- Lets a gloved hand, about 90 wide, open a knife switch whose lever is live at up to 1000 V. The handle is the only insulation on that lever.
- Datum: the handle's axis where it meets a flat steel tab, 4 thick.
- The tab reaches 16 to the front and back of the axis, 13 to one side, and 17 to the other, where it joins the lever.
- An M8 screw comes up through the tab on the axis.
- At least 20 creepage from the tab to the hand.
- A hard pull is 343 N square to the axis, 57.5 above the tab.
- Dry indoor air. Yearly need: 15,000.

The screw is live, so the thread must end inside solid insulation. I compression mould the handle in BMC round a blind M8 brass insert, 20 long, with 6 mm of solid material above it. From the far end an open bore, 22 tapering to 18, keeps the walls moderate; it stops at that floor.

The handle is 107 long, leaving 99 of grip. The grip widens from 32 to 43, so a pulling hand doesn't slip off. Splits in the tool free the narrow waist.

A 74 mm guard keeps the hand off the tab. A hand resting on the guard touches its upper face, so the creepage counts only as far as there. From the tab's farthest corner the surface path is 11.2 mm under the guard and 9.3 round its rim, 20.5 in all. A 63 mm guard would give only about 15 mm, 5 short of the 20 needed.

The 343 N pull bends the grip's root with about 17 Nm: roughly 5.3 MPa on a 32 mm section, which is light for BMC.

The model, in build123d:

```python
"""Handle."""

from build123d import *

INSERTS = {6: (9, 13), 8: (12, 20)}  # blind brass inserts by thread: across flats and long
GRIP_H, GRIP_TOP, GRIP_ROOT, GUARD_D, GUARD_T, GUARD_RIM = 107, 43, 32, 74, 8, 6.5  # over 20 creepage from the tab to the guard's upper face
BORE_TOP = 22
BORE_ROOT = 18
HANDLE_R = 2.5
FLOOR = INSERTS[8][1] + 6  # the bore is blind: solid insulation covers the live insert
ON_FLOOR = (Align.CENTER, Align.CENTER, Align.MIN)


def insert_body(d):
    """An insert's outside: a hexagon against turning, with a groove against pulling out."""
    flats, length = INSERTS[d]
    with BuildPart() as body:
        with BuildSketch(Plane.XY, Plane.XY.offset(0.65 * length)):
            RegularPolygon(flats / 2, 6, major_radius=False)
        extrude(amount=0.35 * length)
        Cylinder(flats / 2 - 0.6, length, align=ON_FLOOR)
    return body.part


def handle_body():
    with BuildPart() as body:
        with BuildSketch(Plane.XZ):
            Polygon((0, 0), (GUARD_D / 2, 0), (GUARD_D / 2, GUARD_RIM), (GRIP_ROOT / 2, GUARD_T), (GRIP_TOP / 2, GRIP_H),
                    (BORE_TOP / 2, GRIP_H), (BORE_ROOT / 2, FLOOR), (0, FLOOR), align=None)
            fillet(vertices().filter_by(lambda v: v.X > GRIP_ROOT / 2 + 1), HANDLE_R)
            fillet(vertices().sort_by_distance((BORE_ROOT / 2, FLOOR))[0], HANDLE_R)
            fillet(vertices().sort_by_distance((GRIP_ROOT / 2, GUARD_T))[0], 1)
        revolve(axis=Axis.Z)
    return body.part


body, brass = handle_body(), insert_body(8)
with BuildPart() as handle:
    add(body)
    add(brass, mode=Mode.SUBTRACT)

result = handle.part
```
